- A drive wheel of a mobile robot passes through a slot in the chassis floor, inside a fixed-shape guard. This part closes the gap between floor and guard against dust and splashes.
- Datum: floor's top face; x outward from the guard's flat inner face; y from the axle.
- Slot: x -3 to 61, y ±96.
- Guard: a drum of 106 mm radius, growing 1° outward, with its axis 67 mm above the floor.
- A door lining closes the outer side at x 61.
- Inboard, a moving beam passes 13 mm above the floor; a raised pad starts at x -30.
- Motion: the guard rises and falls 5 mm in normal travel. It swings about a hinge 160 mm along y from the axle and 80 mm above it, so it also shifts 2.5 mm along y: away from the hinge as it rises, toward it as it falls. The other wheel takes the same part turned round, with the hinge at its other leg.
- Quantity: 800 a year.

The seal must give way to a guard that moves, and it must lie under a beam with little height to spare. Flat 2 mm EPDM does both, and a steel-rule die cuts it in one stroke with no mould to pay for.

The shape is a U, open toward the door. Its web lies 14 mm on the floor and each leg about 5 mm, which is the bonding area. The legs then reach some 19 mm over the slot, about 7 mm past the guard's side. Their edges follow the guard's 1° taper, and the web's edge presses on its flat face by about 0.3 mm. Its inside corners have a 4 mm radius.

Travel sets the legs' length. When the guard rises 5 mm, its width at floor level shrinks and it shifts away from the hinge. Legs that only touched it at normal height would leave a gap of about 6 mm at the leg nearer the hinge and about 1 mm at the other.

So both legs reach 7 mm further in, to y ±76.4 at the guard's flat face. The guard comes in from above and holds them bent down, and they spring after it. With the guard 5 mm up, its side by the hinge stands at 79.6 - 2.5 = 77.1 mm, still over the leg. A slit beside the web's inner edge, out to the slot's edge at y ±96, frees each leg from the web to bend; the die cuts it in the same stroke.

At normal height each leg's tip hangs about 7 mm below the web, and the slit alone would stand open to the ground through the 3 mm of slot under the web's edge. So a strip of 3 mm EPDM, 12 mm deep and 186 mm long, is bonded to the slot's inboard wall under the web, and the legs' ends pass it with about 0.5 mm to spare. With the guard 5 mm down, the upper face of the leg nearer the hinge is about 10 mm below the floor's top at its tip, still beside the strip. The strip hangs 4 mm below the floor.

Two neighbours must follow the legs down. The door lining ends 8 mm below the floor's top, and its designer is asked for 4 mm more. The seal on the guard's outer rim stops at this part's top face, and below it 2 mm stand open between rim and lining. Its designer is asked to run it on to the guard's lower ends, about 15 mm further at each.

How much still passes these slits is still to be tried. So is whether the legs spring back flat after months of being bent: with the guard 5 mm up, the leg nearer the hinge overlaps it by only 0.7 mm.

The model below shows the legs flat, as they are cut, and the strip in its place under the web.

The part in build123d (millimetres):

```python
"""Slot wiper. Lies on the floor round a wheel's slot and bears on the guard.

x runs outward from the robot's middle, so the guard's flat inner face is at x = 272. The part's z = 0 is the floor's top face.
"""

import math
from build123d import *

FLOOR_Z = 25
FLOOR_T = 8
WHEEL_BOX_Y = 100
DOOR_SEAM = 1  # gap at each side of the door
WHEEL_SLOT_X, WHEEL_SLOT_L, WIPER_X, WIPER_T = (269, 333), 192, 255, 2
SQUEEZE = 0.3  # of a soft seal against its seat
WHEEL_D = 200
AXLE_Z = WHEEL_D / 2
PLATE_X = 272
GUARD_R = 106
GUARD_W = 59
GUARD_DRAFT = 1
CUP_T = 2
LEG_LAP = 7  # the legs reach so far past the guard's side, which holds them bent down
SLIT_X = (272.4, 272.5)  # a single rule cuts it beside the web's inner edge, to free the legs
STRIP_L, STRIP_H = 186, 12  # of 3 mm EPDM; it closes the slot under the slits


def tan(degrees):
    return math.tan(math.radians(degrees))


def span(u, v, radius=0, mode=Mode.ADD):
    """A rectangle from u[0] to u[1] and v[0] to v[1] in the sketch that is being drawn."""
    with Locations((sum(u) / 2, sum(v) / 2)):
        if radius:
            RectangleRounded(abs(u[1] - u[0]), abs(v[1] - v[0]), radius, mode=mode)
        else:
            Rectangle(abs(u[1] - u[0]), abs(v[1] - v[0]), mode=mode)


def at_points(sketch, *points):
    """The sketch's corners nearest to these points."""
    return [sketch.vertices().sort_by_distance((*point, 0))[0] for point in points]


JAMB_Y = WHEEL_BOX_Y + DOOR_SEAM

near, far = (math.sqrt((GUARD_R + x * tan(GUARD_DRAFT) - SQUEEZE) ** 2 - (AXLE_Z - FLOOR_Z - FLOOR_T - WIPER_T) ** 2) - LEG_LAP for x in (0, GUARD_W))
edge = WHEEL_SLOT_X[1]
with BuildPart() as wiper:
    with BuildSketch() as outline:
        span((WIPER_X, edge - 2), (-JAMB_Y, JAMB_Y), 2)
        span((WIPER_X, edge), (-WHEEL_SLOT_L / 2 + 2, WHEEL_SLOT_L / 2 - 2))
        Polygon((PLATE_X + SQUEEZE, -near), (edge, -far), (edge, far), (PLATE_X + SQUEEZE, near), align=None, mode=Mode.SUBTRACT)
        fillet(at_points(outline, (PLATE_X, near), (PLATE_X, -near)), 2 * CUP_T)
        span(SLIT_X, (-WHEEL_SLOT_L / 2, WHEEL_SLOT_L / 2), mode=Mode.SUBTRACT)  # both slits; between them it is open already
    extrude(amount=WIPER_T)
    with BuildSketch():  # the strip on the slot's inboard wall
        span((WHEEL_SLOT_X[0], PLATE_X), (-STRIP_L / 2, STRIP_L / 2))
    extrude(amount=-STRIP_H)

result = wiper.part
```
